Driven by the crankshaft at up to 3,600 rpm, this piece takes flux from a fixed electromagnet and grips an armature by friction. Measure down from its friction face.

- It sits on a knurled hub, 48 mm across, whose 55.2 mm shoulder lies 3.2 mm down.
- A fixed steel shell, bore 146.2, surrounds it from 8 to 24.5 mm down, and flares away above that. Keep a 0.4 mm magnetic gap.
- The coil inside reaches a radius of 67.8 mm and comes up to 4.4 mm below the face.
- Within the coil stands a fixed steel pole ring, 56 mm inside and 78 mm outside, which comes up to 3.8 mm below the face. Don't touch it.
- The armature has a 64 mm bore and two rows of arc slots, 4.8 mm wide, at radii 45.5 and 58.8.
- The flux, about 1.5 mWb, must cross between rotor and armature six times.
- Torque: 142 N m. The faces run dry, in dust.
- Quantity: 20,000 a year.

A cup with a slotted face does this: its rim collects the flux, and its slots force it over into the armature. I draw it from 3.42 mm hot-rolled sheet like DC01, then pierce the slots.

Three rows at radii 38.5, 52.2 and 65 lie between and beside the armature's two, which makes six crossings. The slots are 3.5 mm wide, about the sheet's thickness, so that the punches last. Six bridges a row hold the rings together, 6 mm wide in the inner row and 3.5 mm in the others. The inner row carries most of the torque. Even all of it, 142 N m at 38.5 mm, is 615 N a bridge, or 32 MPa in shear.

The rim ends 24 mm down and faces the shell's bore over almost 16 mm, so the radial gap has about 7,200 mm² and costs few ampere-turns. Face, rim and bore are turned after piercing, the rim to 145.4 mm for the 0.4 mm gap. That leaves 3.2 mm of face and wall. The cup is blackened without oil, which would spoil the friction.

The model, in FreeCAD:

```python
"""Rotor."""

from math import cos, degrees, radians, sin

import FreeCAD as App
import Part
from FreeCAD import Vector

RADIAL_GAP = 0.4  # between rotor and field
SHELL_BORE = 146.2
KNURL_D = 48
ROTOR_SHEET, ROTOR_SKIM, ROTOR_H, ROTOR_CORNER = 3.42, 0.22, 24, 2  # 10 gauge
ROTOR_SLOTS = [(38.5, 6), (52.2, 3.5), (65, 3.5)], 3.5, 6  # rows as (radius, bridge), the width, and the slots in a row
ROTOR_D = SHELL_BORE - 2 * RADIAL_GAP


def slot_arcs(rows, width, count):
    """Radius, start and sweep of each flux slot; the bridges of neighbouring rows are staggered."""
    pitch = 360 / count
    for row, (radius, bridge) in enumerate(rows):
        gap = degrees((bridge + width) / radius)
        for k in range(count):
            yield radius, (k + row / 2) * pitch + gap / 2, pitch - gap


def polar(radius, angle, along=0):
    """The point at radius and angle, moved along the tangent."""
    a = radians(angle)
    return Vector(radius * cos(a) - along * sin(a), radius * sin(a) + along * cos(a), 0)


def flux_slots(rows, width, count, depth):
    """Cutters for the flux slots, from the face down to depth."""
    slots = []
    half = width / 2
    for radius, start, sweep in slot_arcs(rows, width, count):
        middle, end = start + sweep / 2, start + sweep
        arcs = [
            Part.Arc(polar(radius + half, start), polar(radius + half, middle), polar(radius + half, end)),
            Part.Arc(polar(radius + half, end), polar(radius, end, half), polar(radius - half, end)),
            Part.Arc(polar(radius - half, end), polar(radius - half, middle), polar(radius - half, start)),
            Part.Arc(polar(radius - half, start), polar(radius, start, -half), polar(radius + half, start)),
        ]
        outline = Part.Wire([arc.toShape() for arc in arcs])
        slots.append(Part.Face(outline).extrude(Vector(0, 0, -depth)))
    return slots


# Its six poles, of 750 to 1030 mm2, pull with 6.4 kN; bedded in to a friction of 0.45, they drive with 154 N m cold and 143 at 120 C
wall_r, under = ROTOR_D / 2 + ROTOR_SKIM, ROTOR_SKIM - ROTOR_SHEET
inner_r, outer_corner = wall_r - ROTOR_SHEET, ROTOR_CORNER + ROTOR_SHEET
bend = Vector(inner_r - ROTOR_CORNER, 0, under - ROTOR_CORNER)  # centre of both corner radii
diagonal = Vector(cos(radians(45)), 0, sin(radians(45)))

p1 = Vector(0, 0, under)
p2 = Vector(inner_r - ROTOR_CORNER, 0, under)
p3 = Vector(inner_r, 0, under - ROTOR_CORNER)
p4 = Vector(inner_r, 0, -ROTOR_H)
p5 = Vector(wall_r, 0, -ROTOR_H)
p6 = Vector(wall_r, 0, ROTOR_SKIM - outer_corner)
p7 = Vector(wall_r - outer_corner, 0, ROTOR_SKIM)
p8 = Vector(0, 0, ROTOR_SKIM)
profile = Part.Wire([
    Part.LineSegment(p1, p2).toShape(),
    Part.Arc(p2, bend + diagonal * ROTOR_CORNER, p3).toShape(),
    Part.LineSegment(p3, p4).toShape(),
    Part.LineSegment(p4, p5).toShape(),
    Part.LineSegment(p5, p6).toShape(),
    Part.Arc(p6, bend + diagonal * outer_corner, p7).toShape(),
    Part.LineSegment(p7, p8).toShape(),
    Part.LineSegment(p8, p1).toShape(),
])
cup = Part.Face(profile).revolve(Vector(0, 0, 0), Vector(0, 0, 1), 360)

# face, rim and bore are turned true
bottom = Vector(0, 0, -ROTOR_H)
turned = Part.makeCylinder(ROTOR_D / 2, ROTOR_H, bottom).cut(Part.makeCylinder(KNURL_D / 2, ROTOR_H, bottom))

result = cup.common(turned).cut(flux_slots(*ROTOR_SLOTS, ROTOR_H))
Part.show(result)
```
